- Closes the rod end of a hydraulic cylinder, guides the rod and keeps oil in and sea water out.
- Datum: the barrel's end face, on the rod axis.
- Barrel: 40 mm bore. Rod: 18 mm, sliding.
- Four M6 tie rods at (±21, ±18) pull the head against the barrel.
- Oil at 207 bar pushes it off with 21 kN. It enters by an M10 x 1 hose fitting from the side, in the x direction.
- The rod runs in a lined bush, 20 mm outside and 10 mm long.
- Along y there is 24.5 mm of room on each side of the axis.
- Seals must be changeable by hand. Sea water outside.
- 20 a year.

Three rings share the bore, so its order comes first: the bush nearest the oil, then a polyurethane rod seal in a groove 3.2 mm wide, then a scraper that keeps grit out. Their seats are cut in one chucking with the spigot, so the rod runs true to the barrel.

The spigot enters the barrel by 7 mm and carries an O-ring groove 1.5 mm deep. The bush starts in the spigot, which keeps the block to 16 mm long.

The block is milled from aluminium 6061-T6, 54 x 48 mm. The 48 mm side fits the narrow room; the 54 mm side gives the port its depth. The port stops 15 mm from the axis, 2.2 mm short of the rod seal's groove. From it a 3 mm drilling at x = 15.5 leads through the spigot to the oil. Plain 6.6 mm holes take the tie rods, so four nuts free the head.

The model, in build123d:

```python
"""Small head."""

import math
from collections import namedtuple
from build123d import *

PLAY = 0.04
LEAD_IN = 0.5
Size = namedtuple("Size", "bore tube rod pin bush width height back front spigot head piston seal guide groove cord tie tie_at stud pitch flats eye_w eye_r eye_l port_z port_to gallery gallery_d")
SMALL = Size(bore=40, tube=48.3, rod=18, pin=20, bush=(23, 20), width=48, height=54, back=16, front=14, spigot=7, head=16, piston=17, seal=(32.5, 3.2), guide=(20, 10), groove=(1.5, 2.5), cord=2,
             tie=6, tie_at=(21, 18), stud=12, pitch=1.25, flats=(15, 4, 12), eye_w=20, eye_r=17, eye_l=28, port_z=4, port_to=15, gallery=15.5, gallery_d=3)
ROD_SEAL = (3.75, 3.2)
PORT_D = 10
PORT_PITCH = 1
PORT_THREAD = 8
X, Y, Z = Vector(1, 0, 0), Vector(0, 1, 0), Vector(0, 0, 1)
CLEARANCE = {3: 3.4, 4: 4.5, 5: 5.5, 6: 6.6, 8: 9, 10: 11, 12: 13.5, 16: 17.5}
Lobe = namedtuple("Lobe", "x y r")
Bore = namedtuple("Bore", "kind at way d depth sink pitch thread", defaults=(0, 0, 0))


def polar(r, angle, about=(0, 0)):
    return about[0] + r * math.cos(math.radians(angle)), about[1] + r * math.sin(math.radians(angle))


def square(half_x, half_y=None):
    return [(i * half_x, k * (half_y or half_x)) for i, k in ((1, 1), (-1, 1), (-1, -1), (1, -1))]


def outline(*corners):
    """A face through corners (x, y), rounded corners (x, y, r), and lobes, which it wraps like a belt."""
    if sum(a[0] * b[1] - a[1] * b[0] for a, b in zip(corners, corners[1:] + corners[:1])) < 0:
        corners = corners[::-1]
    centres = [Vector(c[0], c[1]) for c in corners]
    radii = [c.r if isinstance(c, Lobe) else 0 for c in corners]
    sides = []
    for k in range(len(corners)):
        n = (k + 1) % len(corners)
        run = centres[n] - centres[k]
        out = Vector(polar(1, math.degrees(math.atan2(run.Y, run.X) - math.acos((radii[k] - radii[n]) / run.length))))
        sides.append([centres[k] + out * radii[k], centres[n] + out * radii[n], Z.cross(out)])
    arcs = []
    for corner, before, after in zip(corners, sides[-1:] + sides, sides):
        if len(corner) == 3:
            if not isinstance(corner, Lobe):
                back = corner[2] * math.tan(math.radians(before[2].get_angle(after[2])) / 2)
                before[1], after[0] = before[1] - before[2] * back, after[0] + after[2] * back
            arcs.append(Edge.make_tangent_arc(before[1], before[2], after[0]))
    return Face(Wire(arcs + [Edge.make_line(a, b) for a, b, _ in sides if (b - a).length > 1e-6]))


def oblong(w, h, r=0, at=(0, 0)):
    return outline(*[(at[0] + x, at[1] + y, r)[:3 if r else 2] for x, y in square(w / 2, h / 2)])


def prism(sketch, axis, start, end, mode=Mode.ADD):
    """Extrudes along an axis. The sketch lies in (y, z) for X, (x, z) for Y, and (x, y) for Z."""
    plane = {"X": Plane.YZ, "Y": Plane.XZ, "Z": Plane.XY}[axis]
    way = {"X": X, "Y": Y, "Z": Z}[axis]
    extrude(Pos(way * min(start, end)) * (plane * sketch), amount=abs(end - start), dir=way, mode=mode)


def steps(start, *lengths, chamfer=LEAD_IN, inside=False):
    """The half section of a shaft or a bore from start through (diameter, end) pairs, its free edges chamfered."""
    points, way = [], -1 if inside else 1
    for k, (d, end) in enumerate(lengths):
        near = [way * (d - lengths[i][0]) / 2 > 1.5 * chamfer if 0 <= i < len(lengths) else True for i in (k - 1, k + 1)]
        near = [free and chamfer > 0 for free in near]
        points += [(start, d / 2 - way * chamfer), (start + chamfer, d / 2)] if near[0] else [(start, d / 2)]
        points += [(end - chamfer, d / 2), (end, d / 2 - way * chamfer)] if near[1] else [(end, d / 2)]
        start = end
    return outline((points[0][0], 0), *points, (start, 0))


def turn(section, axis="Z", mode=Mode.ADD):
    """Revolves a half section, given as (along the axis, radius)."""
    plane = Plane.XY if axis == "X" else Plane(origin=(0, 0, 0), x_dir=Z, z_dir=Y)
    revolve(plane * section, Axis.X if axis == "X" else Axis.Z, mode=mode)


def groove(start, width, d1, d2, axis="Z"):
    turn(outline((start, d1 / 2), (start + width, d1 / 2), (start + width, d2 / 2), (start, d2 / 2)), axis, Mode.SUBTRACT)


def drilled(at, way, d, depth, sink=0):
    return Bore("drill", Vector(at), way, d, depth, sink)


def port(at, way, depth):
    return Bore("port", Vector(at), way, PORT_D, depth, 0, PORT_PITCH, PORT_THREAD + 1.5)


def core(bore):
    return round(bore.d - bore.pitch + 0.01, 1)


def drill(bores):
    tools = []
    for b in bores:
        r, sunk = b.d / 2, max(b.sink - b.d, 0) / 2
        points = [(0, r + sunk), (sunk, r)] if sunk else [(0, r)]
        points += [(b.thread, r), (b.thread, core(b) / 2), (b.depth, core(b) / 2)] if 0 < b.thread < b.depth else [(b.depth, r)]
        tool = Solid.revolve(outline((0, 0), *points, (b.depth, 0)), 360, Axis.X)
        tools.append(tool.moved(Plane(origin=b.at, z_dir=b.way).location * Rot(0, -90, 0)))
    add(tools, mode=Mode.SUBTRACT)


def down(points, top, make, *sizes):
    """The same hole at each point of a plate's top face."""
    return [make((x, y, top), -Z, *sizes) for x, y in points]


def ties(c):
    return square(*c.tie_at)


def head_holes(c):
    return [port((c.height / 2, 0, c.head / 2 - 1), -X, c.height / 2 - c.port_to), drilled((c.gallery, 0, -c.spigot), Z, c.gallery_d, c.spigot + c.head / 2 - 1),
            *down(ties(c), c.head, drilled, CLEARANCE[c.tie], c.head)]


def seal_root(c):
    return c.bore - 2 * c.groove[0]


def spigot_groove(c):
    """How far a spigot's seal groove starts from its block."""
    return (c.spigot - c.groove[1]) / 2


def head_grooves(c):
    """Where the rod seal's groove starts, and the scraper's."""
    return c.head - c.groove[1] - 7, c.head - c.groove[1] - 2


def rod_grooves(c, starts, axis="Z"):
    for start, (deep, wide) in zip(starts, (ROD_SEAL, c.groove)):
        groove(start, wide, c.rod, c.rod + 2 * deep, axis)


c = SMALL

with BuildPart() as part:
    prism(oblong(c.height, c.width, 4), "Z", 0, c.head)
    turn(steps(-c.spigot, (c.bore - PLAY, 1)))
    groove(-spigot_groove(c) - c.groove[1], c.groove[1], seal_root(c), c.bore)
    turn(steps(-c.spigot, (c.guide[0], c.guide[1] - c.spigot), (c.rod + 0.2, c.head), chamfer=0.3, inside=True), mode=Mode.SUBTRACT)
    rod_grooves(c, head_grooves(c))
    drill(head_holes(c))

result = part.part
```
